A short shaft with a bevel gear at each end runs at a slant through the housing of a robot's wrist. Design the block that carries it and bolts into the housing.

- The Ø15 shaft turns in two ball bearings, 15 × 32 × 9. Between its shoulder and the far gear's hub there are 80 mm.
- The shaft is put together with the block on a bench, and both go in as one: along the shaft, 12.5 mm above their place, and then down onto the seat at 45°.
- The housing offers a flat seat 18 mm below the shaft's axis, 80 mm across and 33 mm along the shaft. Above it there is room 82 mm wide, up to 45 mm over the axis; with the housing's side cover off, it is open above. A round trough of Ø45 about the axis cuts through the seat; beyond the seat, only this trough and the way in above it are free.
- Each bearing carries up to 680 N.
- The gears' mesh must return after the block has been taken out.
- It runs in oil. The need is 400 a year.

Both gears hang outside the bearings, so the bearings should stand as far apart as possible. I use the whole 80 mm: a Ø40 barrel with a bearing seat in each end, 71 mm from middle to middle. The barrel fits the Ø45 trough.

The middle 26 mm rest on the seat, on both sides of the trough. There the barrel grows into a foot 72 mm wide and 36 high, with R8 where they meet. Two M6 screws stand 27 mm either side of the axis, their heads sunk by 10 mm, and two Ø5 dowels bring the block back to the same place. They go in after the block and must be pulled before it comes out, as it can't rise far enough to clear them. So they are 50 mm long: with 8 mm pressed into the housing, 6 mm stand out of the block's top for pliers. At 40 mm they would end 4 mm below it, out of reach.

The loads are small, so 6061-T6 will do, and it keeps weight off the wrist. At 400 a year I mill it from bar, as a casting would need the same boring anyway. The seats are 31.99 mm, a light press. The second is bored with the first end held in soft jaws, so that they line up.

The part in CadQuery (millimetres):

```python
"""Pillow block. The shaft's axis is z; the housing's seat lies at y = -18, and the foot runs from z = 0 to 26."""

import cadquery as cq

LEAD_IN = 0.5
SNUG = 0.01  # bearing seats, k5 and M7
END_PLAY = 0.1  # in a row of ball bearings
B6002 = (15, 32, 9)  # bore, outside, width
BLOCK = (72, 36, 26)
BLOCK_RISE = 18
BLOCK_EDGE = 2
BLOCK_BARREL = 40
BLOCK_NOSE = 27
BLOCK_BLEND = 8
BLOCK_BOLTS = [(-27, 0), (27, 0)]
BLOCK_BOLT = (6.6, 11, 10)  # M6: clearance hole, counterbore, depth of the counterbore
BLOCK_DOWEL = (5, 50)  # 8 in the housing, 36 in the foot, 6 out for pliers
BLOCK_DOWELS = [(19.5, 7), (-19.5, -7)]

top, bottom = BLOCK[2] + BLOCK_NOSE, -BLOCK_NOSE
length = top - bottom

# The foot, blended into the barrel
block = (
    cq.Workplane("XY")
    .box(*BLOCK, centered=(True, True, False))
    .edges("|Z")
    .fillet(BLOCK_EDGE)
    .union(cq.Workplane("XY").circle(BLOCK_BARREL / 2).extrude(BLOCK[2]))
)
block = (
    block.edges("|Z")
    .filter(lambda e: abs(e.Center().x) < BLOCK_BARREL / 2)
    .fillet(BLOCK_BLEND)
)
barrel = cq.Workplane("XY", origin=(0, 0, bottom)).circle(BLOCK_BARREL / 2).extrude(length)
block = block.union(barrel)

# The bore, with a bearing seat and its lead-in at each end
seat = (B6002[1] - SNUG) / 2
through = (B6002[1] - 4) / 2
upper = top - B6002[2]
lower = bottom + B6002[2] + END_PLAY
bore = (
    cq.Workplane("XZ")
    .polyline([
        (0, bottom),
        (seat + LEAD_IN, bottom),
        (seat, bottom + LEAD_IN),
        (seat, lower),
        (through, lower),
        (through, upper),
        (seat, upper),
        (seat, top - LEAD_IN),
        (seat + LEAD_IN, top),
        (0, top),
    ])
    .close()
    .revolve(360, (0, 0), (0, 1))
)
block = block.cut(bore)

# Clearance holes with their counterbores, and dowel holes, from the face opposite the seat
BLOCK_FOOT = cq.Workplane(
    cq.Plane(origin=(0, BLOCK[1] - BLOCK_RISE, BLOCK[2] / 2), xDir=(1, 0, 0), normal=(0, 1, 0))
)
result = (
    block.copyWorkplane(BLOCK_FOOT)
    .pushPoints(BLOCK_BOLTS)
    .cboreHole(*BLOCK_BOLT)
    .copyWorkplane(BLOCK_FOOT)
    .pushPoints(BLOCK_DOWELS)
    .hole(BLOCK_DOWEL[0])
)
```
